Dust and splashes must stay out of the gap where two cast links of a robot arm turn on each other. Both links end in flat machined rims, concentric with the joint's axis and 1.4 mm apart, which face each other between radii of 47.5 and 52 mm; the seal is fixed to one rim and slides on the other, through up to 115° each way at up to 180°/s, and must not add noticeable drag. Each arm has two such joints, so 800 seals are needed a year.

The gap is small, flat and round, so a plain ring cut from foam sheet fills it. A steel-rule die cuts it in one stroke. A moulded lip seal would need a tool and a groove in the rim.

The foam is soft EPDM, self-adhesive on one side and faced with PTFE film on the other, where it slides. At 180°/s and 52 mm the face moves at only 0.16 m/s.

The sheet is 2 mm thick. In the 1.4 mm gap it is squeezed by 0.6 mm, or 30 %, so it still touches if the rims stray a few tenths, and soft foam at that squeeze drags little. The ring runs from 47.7 to 51.7 mm radius. That keeps its whole 4 mm width on both rims and its outer edge 0.3 mm inside them, out of sight and away from fingers.

CAD program (build123d, mm):

```python
"""Drum seal."""

from build123d import *

class Sizes:
    """A named list of sizes."""

    def __init__(self, **sizes):
        self.__dict__.update(sizes)


BEARING_W = 7
REAR_WALL = 9.5
SHIELD_T = 3
BRAKE_H = 12
CAP_T = 4
SPACER_H = 8
RING_T = 4
AIR_GAP = 0.4
SEAL_W = 4
JOURNAL_L = 5.5
SEAL_GAP = 0.7
BUS_SOCKETS = {"J1": (19.2, 0), "J2": (12.6, 0), "J7": (4.5, 16), "J8": (5, -16), "J9": (23.5, -8.2), "J10": (18, -8.2)}
BOARD = Sizes(name="Drive board", r=31, notch_r=28, pad=(9, 26), sockets={**BUS_SOCKETS, "J3": (-15.7, 0), "J4": (-24, 9.6), "J5": (-24, 0), "J6": (-25, -9.2)})


def module(**sizes):
    """A module's sizes, with the levels that follow from them."""
    m = Sizes(**sizes)
    m.spline_z = m.flange_t + SHIELD_T
    m.ring_z = m.spline_z + m.spline_t
    m.out_z = m.nose_z + 3
    m.cup_z = m.out_z - m.out_t
    m.cam_z, m.journal_z = m.flange_t + 5.5, m.ring_z + 3
    m.shaft_front, m.seal_z = m.journal_z + JOURNAL_L, m.journal_z + SEAL_GAP + SEAL_W
    m.bearing_z = m.flange_t - 2 - BEARING_W
    m.stator_front = m.bearing_z - 1
    m.stator_back = m.stator_front - m.stator_h
    m.floor_z = m.stator_back - 1.5
    m.back_z = m.floor_z - REAR_WALL
    m.brake_z = m.back_z - BRAKE_H
    m.shaft_back = m.brake_z - 0.5 - RING_T
    m.cap_floor = m.shaft_back - AIR_GAP
    m.cap_back = m.cap_floor - CAP_T
    m.tube_back, m.tube_front = m.cap_back - AIR_GAP - RING_T, m.out_z - 3
    m.board_z = m.cap_back - SPACER_H
    m.end_r, m.rotor_seat_r, m.front_seal_r = m.shaft_r - 0.5, m.shaft_r + 1.5, m.journal_r + 3
    m.case_r = m.pilot_r - 0.5
    m.hub_t = m.grip + m.out_screw
    m.brake_screw_r, m.cap_screw_r = m.brake_r - 5, m.case_r - 4.5
    return m


WIDE_TUBE = Sizes(r=9, bore=7.5, seat=8.5, bearing="6703", bearing_r=11.5, way=9.5)
SLIM_TUBE = Sizes(r=7.8, bore=6.5, seat=7.5, bearing="6702", bearing_r=10.5, way=8.1)
MEDIUM = module(name="Medium", size=25, ratio=120, rated=75, peak=117, tilt=156, speed=120, amps=5, gauge=20, motor_nm=(0.9, 2), brake_nm=0.9, board=BOARD,
                flange_r=46, flange_t=6, bolt_r=42, screw=4, screw_l=35, pilot_r=37.5, spline_t=10, head_z=25, nose_z=37, nose_r=38, flex_r=32,
                out_r=31, out_t=11, out_bolt_r=24, out_screw=5, out_screw_l=16, grip=8, hub_r=35, dowel_r=18,
                brim=Sizes(z=5, r=58.8, steps=((42, -9.5),), skirt_r=47.5, screw=4, screw_l=30, seat=(53, -11), lean=25, dowel_r=39),
                stator_r=35, stator_h=20, rotor_r=21, lead_r=29, shaft_r=12.5, groove_r=11.45, flat_r=11.4, journal_r=11,
                bearing="6805", bearing_r=18.5, washer=(0.7, 230), seal_r=16, tube=WIDE_TUBE, brake_r=30,
                grams=Sizes(spline=230, outer=265, inner=220, cup=60, cam=165, stator=300, rotor=80, brake=165, disc=30))
SMALL = module(name="Small", size=17, ratio=100, rated=24, peak=54, tilt=64, speed=180, amps=2.7, gauge=22, motor_nm=(0.36, 0.9), brake_nm=0.35, board=BOARD,
               flange_r=39.5, flange_t=5, bolt_r=35.5, screw=3, screw_l=30, pilot_r=32, spline_t=7, head_z=20, nose_z=31, nose_r=32, flex_r=22.5,
               out_r=26, out_t=9, out_bolt_r=20, out_screw=4, out_screw_l=12, grip=6, hub_r=32, dowel_r=14,
               brim=Sizes(z=5, r=54.3, steps=(), skirt_r=40.5, screw=3, screw_l=20, seat=(45.5, -5), lean=25, dowel_r=37),
               stator_r=25, stator_h=18, rotor_r=15, lead_r=20.5, shaft_r=10, groove_r=9, flat_r=9.1, journal_r=9,
               bearing="6804", bearing_r=16, washer=(0.45, 100), seal_r=13, tube=SLIM_TUBE, brake_r=25,
               grams=Sizes(spline=155, outer=180, inner=130, cup=30, cam=55, stator=135, rotor=28, brake=110, disc=18))
DRUM_SEAL_T, DRUM_SEAL_W = 2, 4            # in the turn gap
FOREARM = Sizes(name="Forearm", length=230, crease=(0.84, 0.89), drum=52, pitch=MEDIUM, pitch_seat=0, roll=SMALL, roll_seat=211, nose_r=43,
                rows=((0, 62, 93, 1), (60, 63, 94, 1), (110, 64.5, 93, 0.95), (142, 66, 88, 0.77), (168, 66.5, 80, 0.54), (190, 64.5, 72, 0.32),
                      (206, 60.5, 64, 0.12), (219, 57, 57, 0), (230, 57, 57, 0)),
                face=(48, 116, 10, 12), lip=(54, 130, 14, 12), ridge=(61, 145, 18, 12), edge=(68, 161, 22, 12),
                side=2, window=(34.5, 148), tie_z=76, cover_screw=(3, 39, 2), belly_z=192)


def drum_seal_sizes(arm):
    return arm.drum - 0.3 - DRUM_SEAL_W, arm.drum - 0.3, DRUM_SEAL_T


DRUM_SEAL = drum_seal_sizes(FOREARM)


def foam_ring(inner, outer, thickness):
    with BuildPart() as piece:
        with BuildSketch():
            Circle(outer)
            Circle(inner, mode=Mode.SUBTRACT)
        extrude(amount=thickness)
    return piece.part


result = foam_ring(*DRUM_SEAL)
```
